A small laser rangefinder has to look straight down from the drone's lower hub disc, through one of the disc's windows. We need something to hold it there.

Take the hub's centre as datum, with x running out through the middle of the window. The window spans 303 to 403 mm, and the disc's rim goes on to 432 mm. The rim has two 3.4 mm holes at x = 412.4, y = ±54.3, and a 6.5 mm post stands at x = 420, y = 0. The rangefinder weighs 35 g. Its base is 34 mm along x and 40 mm across, centred at x = 388, y = −12, with M3 threads 15 mm to each side in y. The lens is in the middle and needs a clear view 16 mm across. It sits on top of the disc's level. Thirty a year.

The rangefinder stands mostly over the open window, and the only solid ground is the rim. So the part is a T: a bar along the rim and a tongue that reaches inward over the window. With 35 g about 15 mm past the edge, the load is next to nothing, and 3 mm laminate, routed flat, is ample.

The bar runs from x = 405 to 424 and is 124 mm long, which leaves 7.7 mm from each fixing hole's centre to its end. An open notch, 8.5 mm wide, clears the post by 1 mm, so the plate can slide outward into place with the post already standing.

The tongue is 44 mm wide and starts at x = 362, so the whole base rests on it with a margin. An 18 mm hole under the lens gives the view, and lies fully inside the window. Two 3.4 mm holes beside it take the rangefinder's screws from below.

The part in FreeCAD (millimetres):

```python
"""Range plate."""

import math
import FreeCAD as App
import Part
from FreeCAD import Vector

SHEET = 3
CLEAR = {2.5: 2.9, 3: 3.4, 4: 4.5, 5: 5.5}
LOW_BAY_R = (303, 403)
POST_D = 6.5
POST_R = 420
RIM_SCREW_R = 416
RIM_SCREW_ANGLE = 7.5
SOCKET_PLATE = (285, 424, 124, 86)
RANGE_TONGUE = (362, 44)
RANGE_AT = (388, -12)
RANGE_LENS = 18
RANGE_SCREW = 15


def polar(r, angle):
    return r * math.cos(math.radians(angle)), r * math.sin(math.radians(angle))


RIM_FIXING = [polar(RIM_SCREW_R, a) for a in (-RIM_SCREW_ANGLE, RIM_SCREW_ANGLE)]
RANGE_HOLES = [(0, -RANGE_SCREW), (0, RANGE_SCREW)]


def drill(shape, d, points):
    """Through holes along z."""
    return shape.cut([Part.makeCylinder(d / 2, SHEET + 2, Vector(x, y, -1)) for x, y in points])


def outline(points, height, corner=0):
    """Plate with its upright edges rounded."""
    corners = [Vector(x, y, 0) for x, y in points]
    solid = Part.Face(Part.makePolygon(corners + corners[:1])).extrude(Vector(0, 0, height))
    if corner:
        upright = [e for e in solid.Edges if e.BoundBox.ZLength > height / 2]
        solid = solid.makeFillet(corner, upright)
    return solid


def slot(x, end, width):
    """Cutter for a slot with its round end centred on x, open towards +x."""
    r = width / 2
    top, bottom = Vector(x, r, -1), Vector(x, -r, -1)
    wire = Part.Wire([
        Part.Arc(top, Vector(x - r, 0, -1), bottom).toShape(),
        Part.LineSegment(bottom, Vector(end, -r, -1)).toShape(),
        Part.LineSegment(Vector(end, -r, -1), Vector(end, r, -1)).toShape(),
        Part.LineSegment(Vector(end, r, -1), top).toShape(),
    ])
    return Part.Face(wire).extrude(Vector(0, 0, SHEET + 2))


far, wide, (near, tongue), y = SOCKET_PLATE[1], SOCKET_PLATE[2], RANGE_TONGUE, RANGE_AT[1]
rim = LOW_BAY_R[1] + 2
plate = outline([(near, y - tongue / 2), (rim, y - tongue / 2), (rim, -wide / 2), (far, -wide / 2), (far, wide / 2), (rim, wide / 2), (rim, y + tongue / 2), (near, y + tongue / 2)], SHEET, 4)
plate = drill(plate, RANGE_LENS, [RANGE_AT])
plate = plate.cut(slot(POST_R, far + 2, POST_D + 2))
plate = drill(plate, CLEAR[3], RIM_FIXING + [(RANGE_AT[0] + x, RANGE_AT[1] + y) for x, y in RANGE_HOLES])

result = plate
Part.show(result)
```
